Coolant runs down the front of the splash wall on our grinder's saddle. At its foot it would lie on a ledge and creep through the joint between wall and saddle. I want a lip on the wall that throws it clear, so that the floor stays dry.

Take the wall's front face and the top of the ledge as zero. The ledge sticks out 15 in front of the wall, and a coolant channel 150 wide begins right there. Along the wall, measured left from the saddle's middle, a post ends at 345, the saddle with its ledge and channel ends at 625, and the wall goes on to 1092. Past the saddle a gutter takes over, open from 4 to 168 in front of the wall, with its mouth 39 below the ledge. The flange that joins it to the saddle stands up to 17 below the ledge. The table passes 91 in front.

Only coolant and grit load the lip. Quantity: 200 a year.

Run-off has to cross a ledge of 15 and then fall, into the channel along the saddle and into the gutter beyond it. One straight profile does both, so the lip is a single strip of 1.5 mm DC01, laser cut and bent twice. It is welded to the wall and powder coated with it.

The upper 16 lies flat on the wall for the weld. From there the strip slopes out at 45 degrees, which keeps liquid and grit moving, and passes 9 above the ledge's front edge. Its last 14 hang straight down, 5 in front of the ledge, and end 10 below its top. Without this skirt, drops could creep back along the underside onto the ledge.

The lower edge stays 7 above the gutter's flange, and the drops land well inside the gutter, whose opening starts 4 from the wall.

The lip is 746 long. It starts 1 beside the post and runs to the wall's outer end. Coolant would still seep through that gap, and behind the upper edge wherever the weld is interrupted, and so reach the ledge. Both are therefore closed with a bead of coolant-proof sealant, the upper edge after coating and the gap once the post is fitted. Then no part of the wall between post and outer end drains past the lip.

CAD program (CadQuery, mm):

```python
"""Left drip lip."""

import math
import cadquery as cq

SHEET, THIN = 2, 1.5
BEAM_Y = (-160, 370)
DRAIN_Y = (205, 355)
WEIR_TOP = 205
WALL_HALF = 1092
WALL_GAP = (-298, 270)
WALL_POSTS_X = (-330, 286)
WEIR_T = BEAM_Y[1] - DRAIN_Y[1]
DRIP_LIPS = ((0, (-WALL_HALF, WALL_POSTS_X[0] - 16)), (SHEET, (WALL_GAP[0] + 1, WALL_GAP[1] - 1)))  # the face that each is welded to, and its ends
DRIP_Z = WEIR_TOP + 4
DRIP_OUT = WEIR_T + 5


def make_drip_lip(face, xs):
    """Leads what runs down a splash wall over the weir, which is the ledge at its foot, into the channel or the gutter.

    x = 0 is the saddle's middle, with left at -x; y = 0 is the wall's front face, with the channel at -y; the ledge's top is at z = WEIR_TOP, not at 0.
    """
    knee = DRIP_Z + DRIP_OUT + face
    rise = THIN * math.tan(math.radians(22.5))  # from a bend's corner on one side of the sheet to that on the other
    near = [(-DRIP_OUT, DRIP_Z - 14), (-DRIP_OUT, DRIP_Z), (face, knee), (face, knee + 16)]
    far = [
        (face - THIN, knee + 16),
        (face - THIN, knee + rise),
        (-DRIP_OUT - THIN, DRIP_Z + rise),
        (-DRIP_OUT - THIN, DRIP_Z - 14),
    ]
    lip = cq.Workplane("YZ", origin=(xs[0], 0, 0)).polyline(near + far).close().extrude(xs[1] - xs[0])

    # inside radius of one thickness at both bends
    middle = (xs[0] + xs[1]) / 2
    for (y, z), radius in ((near[1], THIN), (far[2], 2 * THIN), (near[2], 2 * THIN), (far[1], THIN)):
        lip = lip.edges(cq.selectors.NearestToPointSelector((middle, y, z))).fillet(radius)
    return lip


result = make_drip_lip(*DRIP_LIPS[0])
```
